The manipulator arm's shoulder turns on this axle. One is needed a year, and museum staff must be able to draw it out by hand.

Datum: the middle of the arm, along the axle.
- From -72 to 72 mm it lies in a hub with a 25.03 mm bore. M6 set screws press on it at ±30 mm.
- From 72 to 84 mm on each side sits a 6005 ball bearing, 25 mm bore. Both inner rings must be clamped endwise against the hub.
- At -84 mm there is a loose cap, 31 mm across, for an M8 screw.
- On the plus side, a sensor reads a magnet with an M6 × 8 stud, on the axis and turning with the axle. The magnet's seat should lie at 88 mm.
- The axle goes in from the plus side through a 34 mm hole.

The drive's 4 kN and the arm's weight put about 2.1 kN on each bearing. The shoulder swings slowly over 55°. Dry room.

Strength is no worry: 2.1 kN acts about 6 mm from the hub's end, which gives 13 N m and some 9 N/mm². What matters is that the axle slides, clamps and still comes out years later.

I turn it from quenched and tempered 42CrMo4 and grind it to 24.98 mm, 0.02 mm under the bearings' bore, so it goes in by hand. A head of 31 mm, 4 mm high, passes the 34 mm hole and bears on one inner ring. The other end stops at -83.5 mm, half a millimetre short of the ring's face, so the cap pulls on the ring and not on the axle. An M8 thread there takes its screw.

Set screws leave burrs. At ±30 mm there are grooves 8 mm wide and 0.5 mm deep, so the marks stay below the surface and can't score a bearing. A relief under the head lets the grinding wheel run out. The head's M6 thread holds the magnet.

The part in OpenSCAD (millimetres):

```openscad
// Shoulder pin.

$fn = 96;

PITCH = [[3, 0.5], [4, 0.7], [5, 0.8], [6, 1], [8, 1.25], [10, 1.5], [12, 1.75]];
RUN_OUT = 4;  // pitches drilled below a blind thread
LEAD_IN = 0.5;
AXLE_PLAY = 0.02;  // ground pins and shafts slide into their bearings by hand and are clamped from their ends
GRIND_RELIEF = 2;  // the groove for the wheel before a shoulder
SHOULDER_BEARING = [25, 47, 12];
HUB_SCREW_Y = 30;
AXLE_Y = 84;
AXLE_HEAD = [6, 4];  // the head: so much wider than the pin, and its height
AXLE_GROOVE = 8;
eps = 0.01;

// A turned piece, from the [diameter, z] points of its half section.
module spin(points) {
    rotate_extrude()
        polygon([for (p = points) [p[0] / 2, p[1]]]);
}

// A blind thread going up from the origin, with the tap drill's hole beyond it.
module tapped(m, depth) {
    pitch = lookup(m, PITCH);
    core = round(10 * (m - pitch + 0.01)) / 10;
    floor_z = depth + RUN_OUT * pitch;
    spin([
        [0, -eps], [m, -eps], [m, depth], [core, depth],
        [core, floor_z], [0, floor_z + 0.3 * core]
    ]);
}

bearing = SHOULDER_BEARING;

d = bearing[0] - AXLE_PLAY;
head = bearing[0] + AXLE_HEAD[0];
end = LEAD_IN - AXLE_Y;
grooves = [for (s = [-1, 1]) [s * HUB_SCREW_Y - AXLE_GROOVE / 2, s * HUB_SCREW_Y + AXLE_GROOVE / 2]];

difference() {
    spin([
        [0, end + 7.8], [9, end], [d - 1, end], [d, end + LEAD_IN],
        for (g = grooves) each [[d, g[0]], [d - 1, g[0]], [d - 1, g[1]], [d, g[1]]],
        [d, AXLE_Y - GRIND_RELIEF], [d - 1, AXLE_Y - GRIND_RELIEF], [d - 1, AXLE_Y],
        [head, AXLE_Y], [head, AXLE_Y + AXLE_HEAD[1]], [0, AXLE_Y + AXLE_HEAD[1]]
    ]);
    translate([0, 0, end])
        tapped(8, 17);
    translate([0, 0, AXLE_Y + AXLE_HEAD[1]])
        rotate([180, 0, 0])
            tapped(6, 10);
}
```
